At the end of a drone's arm, this part carries one electric rotor (143 N of lift, 6.5 N m of torque) and shelters its speed controller from rain; 400 are needed a year. Measured from the rotor's axis (x outward) and the arm's axis (z up), a 35 mm arm tube ends at x −43, and a separate upper half-clamp covers it from −98 with M3 screws at x −89 and −73, 22.5 mm to each side. The motor sits at z 12 on a 30 mm pilot 1.5 mm long, with four M3 screws on a 37 mm circle, at 45° to the arm, and three 4.2 mm pins 28 mm inboard, 16° apart; its shaft turns on the rotor's axis, carries a circlip 18 mm across below the pilot, and ends at z 7; the controller, 58 × 32 × 13 mm with 4 mm sockets on top, is centred at x −3 on a flat lid at z −10, its leads come through the tube, and a 5 mm lamp looks outward.

The housing joins a tube, a motor and a box that all need true faces, so I mill it from one block of 6061 in four set-ups.

Controller and sockets reach 17 mm above the lid, to z 7. The pocket's roof is at z 8, which leaves 4 mm of metal under the motor's flange. Side walls are 2.5 mm. Pocket corners have a 4.3 mm radius, so an 8 mm cutter can turn in them, and bosses for the lid's screws stand against the walls.

The tube lies in a half-bore 55 mm long. Lift acts 98 mm from its inner end, so the outer end takes at least 143 × 98 / 55 = 255 N. The face stops 0.5 mm below the tube's axis, so that the upper half can pull tight.

A 14 mm hole takes the leads from tube to pocket. The motor's recess is 0.3 mm deeper than its pilot, so the flange seats first. Motor screws go in from inside, before the lid.

CAD program (FreeCAD, mm):

```python
"""Pod housing."""

import FreeCAD as App
import Part
from FreeCAD import Vector
from math import cos, hypot, radians, sin, sqrt

CLEAR = {2: 2.4, 3: 3.4, 4: 4.5, 5: 5.5}
TUBE_D = 35
POD_R, NOSE_X, SHOULDER_X, POD_BACK = 31, 19, -30, -37
POD_TOP, POD_BOTTOM, POD_WALL, POD_ROOF = 12, -10, 2.5, 4
CLAMP_FROM, CLAMP_TO, NECK_X, CLAMP_R, CLAMP_GAP = -98, -43, -45, 20.5, 1
EAR_XS = (-89, -73)
EAR_Y = 22.5
EAR_R = 4.5
EAR_FILLET = 2.2
POD_CABLE_D, PHASE_HOLE_D, PHASE_HOLE_R, PHASE_HOLE_PITCH = 14, 4.5, 28, 16
LAMP_D, LAMP_Z = 5, -2
COVER_BOSS_R = 4.5
COVER_SCREWS = [(x, s * y) for x, y in ((-22, 26), (34, 21)) for s in (-1, 1)]
ROOM_FILLET = 4.3
PILOT_D = 30
PILOT_H = 1.5
BASE_SCREW_R = 18.5
PILOT_RELIEF = 0.3
LIP_D = 21
X_AXIS = Vector(1, 0, 0)


def turned(x, y, angle):
    """The point (x, y) turned about the origin."""
    c, s = cos(radians(angle)), sin(radians(angle))
    return x * c - y * s, x * s + y * c


SIDES = (0, 90, 180, 270)
BASE_SCREWS = [turned(BASE_SCREW_R, 0, side + 45) for side in SIDES]
PHASE_HOLES = [turned(-PHASE_HOLE_R, 0, k * PHASE_HOLE_PITCH) for k in (-1, 0, 1)]


def corners(solid, spots, within=1.5):
    """The solid's upright edges near the given spots."""
    return [e for e in solid.Edges if e.BoundBox.ZLength > 1
            and any(hypot(e.CenterOfMass.x - x, e.CenterOfMass.y - y) < within for x, y in spots)]


EARS = [(x, s * EAR_Y) for x in EAR_XS for s in (-1, 1)]


def point(x, y):
    """A point on the pod's underside."""
    return Vector(x, y, POD_BOTTOM)


def lines(*points):
    """Straight edges from point to point."""
    return [Part.LineSegment(a, b).toShape() for a, b in zip(points, points[1:])]


def arc(a, b, centre):
    """The shorter arc from a to b about the centre."""
    middle = (a + b) * 0.5 - centre
    middle.normalize()
    return Part.Arc(a, centre + middle * (a - centre).Length, b).toShape()


def prism(side, ends, height):
    """An upright solid from the outline's +y side, its mirror image, and the ends that join them."""
    other = [e.mirror(Vector(0, 0, 0), Vector(0, 1, 0)) for e in side]
    wire = Part.Wire(Part.sortEdges(side + other + ends)[0])
    return Part.Face(wire).extrude(Vector(0, 0, height))


def pod_body():
    """A round nose, straight flanks, shoulders that close in on the clamp, and the clamp with its four screw ears."""
    reach = sqrt((EAR_R + EAR_FILLET) ** 2 - (CLAMP_R + EAR_FILLET - EAR_Y) ** 2)
    up = Vector(0, EAR_FILLET, 0)
    share = EAR_R / (EAR_R + EAR_FILLET)
    side = []
    last = point(CLAMP_FROM, CLAMP_R)
    for x in EAR_XS:
        ear = point(x, EAR_Y)
        left, right = point(x - reach, CLAMP_R), point(x + reach, CLAMP_R)
        ear_left = ear + (left + up - ear) * share
        ear_right = ear + (right + up - ear) * share
        side += lines(last, left)
        side += [arc(left, ear_left, left + up), arc(ear_left, ear_right, ear), arc(ear_right, right, right + up)]
        last = right
    side += lines(last, point(NECK_X, CLAMP_R), point(SHOULDER_X, POD_R), point(NOSE_X, POD_R))
    ends = lines(point(CLAMP_FROM, -CLAMP_R), point(CLAMP_FROM, CLAMP_R))
    ends.append(Part.Arc(point(NOSE_X, POD_R), point(NOSE_X + POD_R, 0), point(NOSE_X, -POD_R)).toShape())
    body = prism(side, ends, POD_TOP - POD_BOTTOM)
    spots = [(x, s * y) for x, y in ((NECK_X, CLAMP_R), (SHOULDER_X, POD_R)) for s in (-1, 1)]
    return body.makeFillet(10, corners(body, spots))


inner = POD_R - POD_WALL


def pod_room():
    """The room for the speed controller, clear of the cover's screw bosses."""
    rear_x, rear_y = COVER_SCREWS[1]
    step_x, step_y = rear_x + COVER_BOSS_R, rear_y - COVER_BOSS_R
    nose, boss = point(NOSE_X, 0), point(*COVER_SCREWS[3])

    # centres of the fillets between the front boss and the round wall
    apart = (boss - nose).Length
    along = (boss - nose) * (1 / apart)
    across = Vector(-along.y, along.x, 0)
    wall_r, boss_r = inner - ROOM_FILLET, COVER_BOSS_R + ROOM_FILLET
    a = (wall_r ** 2 - boss_r ** 2 + apart ** 2) / (2 * apart)
    h = sqrt(wall_r ** 2 - a ** 2)
    centres = [nose + along * a + across * (s * h) for s in (1, -1)]
    wall_1, wall_2 = [nose + (c - nose) * (inner / wall_r) for c in centres]
    boss_1, boss_2 = [boss + (c - boss) * (COVER_BOSS_R / boss_r) for c in centres]

    side = lines(point(POD_BACK, step_y), point(step_x, step_y), point(step_x, inner), point(NOSE_X, inner))
    side += [
        arc(point(NOSE_X, inner), wall_1, nose),
        arc(wall_1, boss_1, centres[0]),
        arc(boss_1, boss_2, boss),
        arc(boss_2, wall_2, centres[1]),
    ]
    ends = lines(point(POD_BACK, -step_y), point(POD_BACK, step_y))
    ends.append(Part.Arc(wall_2, point(NOSE_X + inner, 0), point(wall_2.x, -wall_2.y)).toShape())
    room = prism(side, ends, POD_TOP - POD_ROOF - POD_BOTTOM)
    room = room.makeFillet(2, corners(room, [(step_x, -step_y), (step_x, step_y)]))
    spots = [(x, s * y) for x, y in ((POD_BACK, step_y), (step_x, inner)) for s in (-1, 1)]
    return room.makeFillet(ROOM_FILLET, corners(room, spots))


def holes(spots, d, depth=POD_TOP - POD_BOTTOM):
    """Upright cylinders from the pod's underside."""
    return [Part.makeCylinder(d / 2, depth, point(x, y)) for x, y in spots]


# the clamp's round underside
length = NECK_X - CLAMP_FROM + 4
barrel = Part.makeCylinder(CLAMP_R, length, Vector(CLAMP_FROM, 0, 0), X_AXIS)
barrel = barrel.common(Part.makeBox(length, 2 * CLAMP_R, 2 * CLAMP_R, Vector(CLAMP_FROM, -CLAMP_R, POD_BOTTOM - 2 * CLAMP_R)))
pod = pod_body().fuse(barrel).removeSplitter()

pod = pod.cut(Part.makeBox(2 * POD_R, 2 * POD_R, POD_R, Vector(CLAMP_TO - 2 * POD_R, -POD_R, -CLAMP_GAP / 2)))
pod = pod.cut(pod_room())
pod = pod.cut(Part.makeCylinder(TUBE_D / 2, CLAMP_TO - CLAMP_FROM, Vector(CLAMP_FROM, 0, 0), X_AXIS))
pod = pod.cut(Part.makeCylinder(POD_CABLE_D / 2, POD_CABLE_D, Vector(CLAMP_TO, 0, 0), X_AXIS))
pod = pod.cut(Part.makeCylinder(LAMP_D / 2, 4 * POD_WALL, Vector(NOSE_X + POD_R - 2 * POD_WALL, 0, LAMP_Z), X_AXIS))

pilot_depth = PILOT_H + PILOT_RELIEF
pod = pod.cut(Part.makeCylinder(PILOT_D / 2 + 0.05, pilot_depth, Vector(0, 0, POD_TOP - pilot_depth)))
drills = holes([(0, 0)], LIP_D)
drills += holes(PHASE_HOLES, PHASE_HOLE_D)
drills += holes(BASE_SCREWS, CLEAR[3])
drills += holes(EARS, 3)
drills += holes(COVER_SCREWS, 3, 9)
for drill in drills:
    pod = pod.cut(drill)

result = pod.removeSplitter()
Part.show(result)
```
